- Keeps the two parallel fingers on one side of a robot gripper at their spacing, about halfway to the tips.
- The fingers are 8 mm plates with inner faces 56 mm apart. Each has one 4.5 mm hole, 130 mm from the finger's pivot.
- They are 16 mm wide there. Nothing may stand out past their edges, where objects are held.
- Nearer the pivot another spacer already stops the pair from twisting.
- A tip can take 75 N on one finger alone.
- It rides at the end of a long arm, so every gram counts.
- Two a year.

With the twist taken elsewhere, this part only has to hold a distance, and one screw at each end will do. I make it a round rod of 6061-T6, 10 mm in diameter. That stays 3 mm inside the fingers' edges on both sides and weighs 11 g, where steel would weigh about 32 g.

The length of 56 mm is what matters, so both ends are faced on the lathe. Each has an M4 thread 10 mm deep, two and a half diameters, which suits aluminium, and 3 mm of wall remains round it. The drilled holes end well short of each other. The rims are chamfered 0.5 mm. The rod stays bare.

The part in CadQuery (millimetres):

```python
"""Finger rod."""

import math
import cadquery as cq


def tan(degrees):
    return math.tan(math.radians(degrees))


LEAD_IN = 0.5
PITCH = {3: 0.5, 4: 0.7, 5: 0.8, 6: 1, 8: 1.25, 10: 1.5}  # ISO 261 coarse
CORE = {3: 2.5, 4: 3.3, 5: 4.2, 6: 5, 8: 6.8}
FINGER_Y = 28
FINGER_ROD_D = 10
FINGER_THREAD = 10


def tap(d, depth):
    """A blind thread up from the origin, drilled three pitches deeper and ending in the drill's point."""
    core = CORE[d] / 2
    drilled = depth + 3 * PITCH[d]
    point = core / tan(59)
    return (
        cq.Workplane("XZ")
        .polyline([(0, 0), (d / 2, 0), (d / 2, depth), (core, depth), (core, drilled), (0, drilled + point)])
        .close()
        .revolve(360, (0, 0), (0, 1))
    )


thread = tap(4, FINGER_THREAD)

rod = (
    cq.Workplane("XY")
    .circle(FINGER_ROD_D / 2)
    .extrude(2 * FINGER_Y)
    .faces("<Z or >Z")
    .edges()
    .chamfer(LEAD_IN)
    .cut(thread)
    .cut(thread.mirror("XY", (0, 0, FINGER_Y)))
)

result = rod
```
